- Holds a 5.8 kg battery down in a mobile robot, and comes off from above when the battery is changed.
- Datum: battery's centre line (x = 0), vehicle's rear face (y = 0), and the common height of the supports (z = 0).
- Supports: two posts at x = ±25, y = 116, and a beam with its holes at x = ±25, y = 303; all have M5 threads.
- The battery's top is at z = -3.5, from y = 134 to 280.
- Two foam pads, 64 x 30 x 5 mm, lie between battery and cover at y = 152 and 262. Squeezed to 3.5 mm they push up with about 190 N in all (estimate, 50 kPa).
- Dry bay.
- 50 a year.

A flat strap across four supports is enough, since the pads take up the height. It is laser-cut from 5052-H32 and needs no bend.

Stiffness sets the thickness. The pads push up with about 95 N each, some 38 mm inside the screws, over a 187 mm span. A 4 mm strap bows 0.6 mm, which leaves most of the pads' 1.5 mm squeeze. At 2 mm the strap is eight times softer, and most of the squeeze would be lost.

Stress is no issue: 95 x 38 = 3,600 N mm on 181 mm³ is 20 MPa.

The width of 68 mm covers the 64 mm pads with 2 mm to spare on each side. The length of 203 mm puts 8 mm beyond each pair of screws. Holes are 5.5 mm for M5, and the corners are rounded to 5 mm for the hands that lift it out.

The model, in FreeCAD:

```python
"""Battery cover. Screwed down onto the posts and the middle beam, it squeezes both pads."""

import FreeCAD as App
import Part
from FreeCAD import Vector

CLAMP_W, CLAMP_T, CLAMP_END, CLAMP_SCREW_X, CLAMP_SCREW_Y = 68, 4, 8, 25, (116, 303)
CLEAR = {3: 3.4, 4: 4.5, 5: 5.5, 6: 6.6}
SIDES = (-1, 1)


def both(places):
    """Places on the left side, then the same on the right."""
    return [(side * x, y) for side in SIDES for x, y in places]


length = CLAMP_SCREW_Y[1] - CLAMP_SCREW_Y[0] + 2 * CLAMP_END
cover = Part.makeBox(CLAMP_W, length, CLAMP_T, Vector(-CLAMP_W / 2, CLAMP_SCREW_Y[0] - CLAMP_END, 0))
corners = [e for e in cover.Edges if e.BoundBox.ZLength > CLAMP_T / 2]
cover = cover.makeFillet(5, corners)

holes = [
    Part.makeCylinder(CLEAR[5] / 2, CLAMP_T + 2, Vector(x, y, -1))
    for x, y in both([(CLAMP_SCREW_X, y) for y in CLAMP_SCREW_Y])
]
cover = cover.cut(holes)

result = cover
Part.show(result)
```
